Each end of a pool robot's handle has a pod that holds a float, and this is the inner shell round the float's foam. With x from the handle's middle, y from its mid-plane and z from its pivot line (mm), the pod's cavity runs from an end wall at x 75 to its mouth at x 202, and narrows inward by 0.55° per side. At the mouth its corners lie near (y ±12.7, z 171) and (±68.7, 227); above z 234 it is open over y ±50. The end wall has a notch from (±22, 221) to (±46, 243), open at the top, where the shell shows. A cap closes the shell at x 185. The foam carries the lift, so water may enter but air must not stay. It stands in sun and chlorine, and 80,000 a year are needed.

Nothing here needs to be watertight, since the foam gives the lift. The case is a thin protective shell: ASA for the sun, injection moulded, 2 mm thick.

Its outline keeps 0.5 mm from the cavity and has the same 0.55° taper, so it slides in from the mouth and leaves its own mould just as easily. It ends at x 75.3, close to the pod's end wall. A nose runs on through the notch to x 71.5, with 0.6 mm of play, and stops the case from turning.

Trapped air would change the robot's trim from dive to dive. A slot of 3 × 8 mm in the top, at x 176, lets it out, at the cost of one small slide in the mould. The top also has a thumb recess at the inner end.

CAD program (CadQuery, mm):

```python
"""Float case. Here z counts from the pool floor, 216 below the handle's pivot line."""

import math
import cadquery as cq

POD_X = (72, 202)
CAP_X = 185
HEART = [(12.5, 387.5, 6), (68, 443, 20), (47, 466, 10), (0, 473, 140)]
POD_NOTCH = [(22, 437, 8), (46, 459, 6), (50, 480, 0)]
VENT_X = 176


def symmetric(half):
    """A whole outline from its right half, listed upward."""
    return [*half, *[(-u, v, r) for u, v, r in half[::-1] if u]]


def around(corners):
    """Each corner with the directions in and out of it."""
    points = [cq.Vector(u, v) for u, v, _ in corners]
    return [
        (p, (p - points[k - 1]).normalized(), (points[(k + 1) % len(points)] - p).normalized(), corners[k][2])
        for k, p in enumerate(points)
    ]


def grown(corners, by):
    """An anticlockwise outline, offset outward."""
    moved = []
    for p, a, b, r in around(corners):
        q = p + cq.Vector(a.y + b.y, -a.x - b.x) * (by / (1 + a.dot(b)))
        moved.append((q.x, q.y, r and max(r + by * math.copysign(1, a.cross(b).z), 0.3)))
    return moved


def sketch(plane, corners, at):
    """The closed outline with its corners rounded, at this offset from the plane."""
    arcs = []
    for p, a, b, r in around(corners):
        if r:
            half = math.acos(max(min(a.dot(b), 1), -1)) / 2
            reach = r * math.tan(half)
            middle = p + (b - a).normalized() * (r * (1 / math.cos(half) - 1))
            arcs.append((p - a * reach, middle, p + b * reach))
        else:
            arcs.append((p,))
    start = arcs[-1][-1]
    outline = cq.Workplane(plane).workplane(offset=at).moveTo(start.x, start.y)
    for arc in arcs:
        outline = outline.lineTo(arc[0].x, arc[0].y)
        if len(arc) == 3:
            outline = outline.threePointArc(arc[1], arc[2])
    return outline.close().val()


def blend(plane, *levels):
    """A ruled loft through (corners, place) levels."""
    return cq.Workplane(obj=cq.Solid.makeLoft([sketch(plane, *level) for level in levels], True))


def pad(plane, corners, start, end, draft=1):
    """An extrusion that narrows toward its end by the draft angle."""
    inset = abs(end - start) * math.tan(math.radians(draft))
    return blend(plane, (corners, start), (grown(corners, -inset), end))


def pod_taper(corners, by, x):
    return grown(corners, by - (POD_X[1] - x) * math.tan(math.radians(0.55))), x


def thumb_scoop(end, way, inset):
    """The recess in the top of a float, at the end that faces this way along x."""

    def shape(half, depth):
        return [(-depth, -half, half - 1), (10, -half - 1.5, 0), (10, half + 1.5, 0), (-depth, half, half - 1)]

    return (
        blend("XY", (shape(10 + inset, 15 + inset), -inset), (shape(19 + inset, 27 + inset), 12.5))
        .rotate((0, 0, 0), (0, 1, 0), 1.5)
        .rotate((0, 0, 0), (0, 0, 1), 90 - 90 * way)
        .translate((end, 0, 463.4))
    )


heart, end = symmetric(HEART), POD_X[0] + 3.3
nose = symmetric([*grown(symmetric(POD_NOTCH), -0.6)[:2], (44, 464.5, 3), (0, 471, 140)])

room = (
    blend("YZ", pod_taper(heart, -2, CAP_X + 1), pod_taper(heart, -2, end + 2))
    .union(pad("YZ", grown(nose, -2.2), end + 3, POD_X[0] + 1.5))
    .cut(thumb_scoop(POD_X[0], -1, 2))
)
vent = cq.Workplane("XY", origin=(VENT_X, 0, 465)).rect(3, 8).extrude(10)

case = (
    blend("YZ", pod_taper(heart, 0, CAP_X), pod_taper(heart, 0, end))
    .union(pad("YZ", nose, end + 1, POD_X[0] - 0.5))
    .cut(thumb_scoop(POD_X[0], -1, 0))
    .cut(room)
    .cut(vent)
)

result = case
```
